A prosthetic leg is charged without contacts: the wearer holds a magnetic charger to the calf. This part carries the receiving coil there. It isn't sealed, so whatever water enters must run out again.

Datum: on the rear plane of the shank's frame, at the height of the coil's centre; distances backward, sideways and up.

- The cover behind has a 41 mm round hole, centred 18.4 mm back. Its surface there faces 7.7° downward, and the part should lie flush.
- Coil: 30 mm across, 12 mm bore, 2 mm thick, as near the charger as possible. A 10 x 3 mm magnet sits in its middle.
- Frame: two M3 threads, 17.5 mm to each side and 19 mm below the centre.
- The coil's 2.2 mm cable leaves to the right, 7 mm back and 2 mm up.
- It takes kicks and bumps against chairs.
- 300 a year.

The coil must face the charger squarely while the frame behind it stands at another angle. I make a round cup whose axis follows the cover's 7.7°, cut off flat at the frame's rear plane. It is 40 mm across, 0.5 mm clear of the cover's hole all round.

The face is 1.5 mm thick, so the coil lies close to the charger. The side wall is 3.5 mm, because it passes bumps on to the frame. The 33 mm room takes coil and magnet, which are put in from the open side. A shallow ring groove, 35 mm across, marks the face.

Two ears, 3 mm thick, take the M3 screws. A 5 mm drain leaves at the lowest place, just behind the face, and a 2.5 mm hole lets the cable out. Sintering forms the slanted cup in one piece without a mould. The PA12 is then dyed and sealed.

CAD program (FreeCAD, mm):

```python
"""Charging pod."""

import FreeCAD as App
import Part
from FreeCAD import Vector

COVER_BACK = [  # z, x of the back, half width at which its bevel starts
    (250, -33.5, 30), (284, -37.5, 30), (296, -36.5, 32), (348, -43.5, 34), (362, -52, 32), (388, -60, 24), (405, -51.5, 32), (420, -43.5, 37),
    (440, -33, 38.5), (470, -18, 36), (502, -3, 33), (554, -12, 36), (584, -2, 42)]
CHARGER_Z = 325
CHARGER_FACE_D = 35
AHEAD = Vector(1, 0, 0)
LEFT = Vector(0, 1, 0)
SIDES = (1, -1)
FRAME_BACK = -22
POD_D, POD_ROOM_D, POD_WALL, POD_EAR_T, POD_EARS = 40, 33, 1.5, 3, (17.5, -19)  # ears: y, z
POD_DRAIN_D, POD_DRAIN_SUNK = 5, 4.5  # at the pod's lowest place, this far behind its face, inside the cover


def peg(d, at, along, length):
    return Part.makeCylinder(d / 2, length, at, along)


def slot(a, b, d):
    """A face across x, rounded about a and b."""
    r = d / 2
    along = (b - a).normalize() * r
    side = along.cross(AHEAD)
    edges = [
        Part.LineSegment(a + side, b + side).toShape(),
        Part.Arc(b + side, b + along, b - side).toShape(),
        Part.LineSegment(b - side, a - side).toShape(),
        Part.Arc(a - side, a - along, a + side).toShape(),
    ]
    return Part.Face(Part.Wire(edges))


def back_plane(z):
    """The cover's back at this height, facing outward."""
    (z0, x0, _), (z1, x1, _) = next(pair for pair in zip(COVER_BACK, COVER_BACK[1:]) if pair[1][0] > z)
    normal = Vector(z0 - z1, 0, x1 - x0).normalize()
    return App.Placement(Vector(x0 + (x1 - x0) * (z - z0) / (z1 - z0), 0, z),
                         App.Rotation(LEFT, normal.cross(LEFT), normal, "ZXY"))


POD_FACE = App.Placement(Vector(-FRAME_BACK, 0, -CHARGER_Z), App.Rotation()) * back_plane(CHARGER_Z)
POD_LEAD = peg(2.5, Vector(-7, -POD_D / 2 - 1, 2), LEFT, 7)
POD_DRAIN = peg(POD_DRAIN_D, POD_FACE.multVec(Vector(0, 0, -POD_DRAIN_SUNK)), POD_FACE.Rotation.multVec(Vector(0, 1, 0)), POD_D / 2 + 1)

r = CHARGER_FACE_D / 2
section = [(0, 0), (r - 0.6, 0), (r, -0.7), (r + 0.6, 0), (POD_D / 2 - 0.6, 0), (POD_D / 2, -0.6), (POD_D / 2, -30), (POD_ROOM_D / 2, -30), (POD_ROOM_D / 2, -POD_WALL), (0, -POD_WALL)]
profile = Part.Face(Part.makePolygon([Vector(x, 0, z) for x, z in section + section[:1]]))
pod = profile.revolve(Vector(0, 0, 0), Vector(0, 0, 1), 360).transformed(POD_FACE.toMatrix())
pod = pod.common(Part.makeBox(30, 60, 60, Vector(-30, -30, -30)))

ears = []
for s in SIDES:
    inner = Vector(0, s * (POD_EARS[0] - 4), POD_EARS[1] + 4.8)
    outer = Vector(0, s * POD_EARS[0], POD_EARS[1])
    ears.append(slot(inner, outer, 8).extrude(-AHEAD * POD_EAR_T))
pod = pod.multiFuse(ears).removeSplitter()

screws = [peg(3.4, Vector(0, s * POD_EARS[0], POD_EARS[1]), -AHEAD, POD_EAR_T) for s in SIDES]
for bore in [POD_LEAD, POD_DRAIN] + screws:
    pod = pod.cut(bore)

result = pod.removeSplitter()
Part.show(result)
```
